The spray chamber of a bench instrument is a door of about 1.5 kg on two lift-off hinges. Please design the half that moves with the door: two per instrument, 1,000 a year.

The datum is the hinge pin, upright and 6 mm across, which stands 18 mm out of a lug on the fixed arm. The pin's axis lies in the door's seating plane. The door's flange reaches 18 mm forward from that plane, and its side face is 6.5 mm inboard of the pin. The fixed arm has an upright wall 5.7 mm behind the pin, from 5.5 mm outboard to 6.5 mm inboard. The open door must stop against this wall just past 90 degrees. The next hinge's arm begins 42 mm above the lug, and the door must still lift off.

The latch pulls with 198 N when shut, and with up to 242 N as its lever passes dead centre, at the seal's mid-height, 60.6 mm from the door's middle; the hinges are 62.5 mm from it on the other side, the middles of their bare pins 39 mm below the latch and 15 mm above it. With the seal between them, the two hinges carry at most 242 × 60.6/62.5 = 235 N, of which the upper one takes 235 × 39/54 = 170 N. Solvent may drip on it.

The knuckle turns on a steel pin and strikes a stop, which would wear through paint. Stainless 303 needs none, and it machines easily. It is milled from flat bar, 12 mm thick, and reamed.

- **Stop:** the outer face lies 5.5 mm from the pin, 0.2 mm less than the arm's wall. Past 90 degrees that gap closes after 0.2/5.5 rad, so the door stops at 92 degrees.
- **Rear end:** it is rounded to 5.5 mm, so that it turns past the wall.
- **Eye:** 6.1 mm on the 6 mm pin. The play lets the door settle on its seat instead of hanging on the hinge. With 2.45 mm of metal outboard and 3.45 mm inboard, 170 N gives 170/(5.9 × 20) = 1.4 MPa.
- **Height:** 20 mm covers the 18 mm of pin. Lifted off it, the top reaches 38 mm, under the next arm at 42 mm.
- **Fixing:** two 4.5 mm holes, 10 mm apart, for M4 screws into the flange's side.

The part in OpenSCAD (millimetres):

```openscad
// Hinge knuckle.

$fn = 96;
eps = 0.01;

FLANGE_T = 18;
HINGE_T = 12;
HINGE_R = 5.5;
HINGE_PIN = 6;
KNUCKLE_H = 20;
PIN_EYE = HINGE_PIN + 0.1;
KNUCKLE_SCREWS = [for (z = [5, 15]) [11, -HINGE_R, z]];

module profile() {
    hull() {
        for (y = [0, HINGE_T - 2 * HINGE_R])
            translate([0, y]) circle(r = HINGE_R);
        translate([0, -HINGE_R]) square([FLANGE_T, HINGE_T]);
    }
}

module holes(spots, d, depth) {
    for (spot = spots)
        translate(spot + [0, -eps, 0])
            rotate([-90, 0, 0])
                cylinder(d = d, h = depth + 2 * eps);
}

difference() {
    linear_extrude(height = KNUCKLE_H) profile();
    translate([0, 0, -eps]) cylinder(d = PIN_EYE, h = KNUCKLE_H + 2 * eps);
    holes(KNUCKLE_SCREWS, 4.5, HINGE_T);
}
```
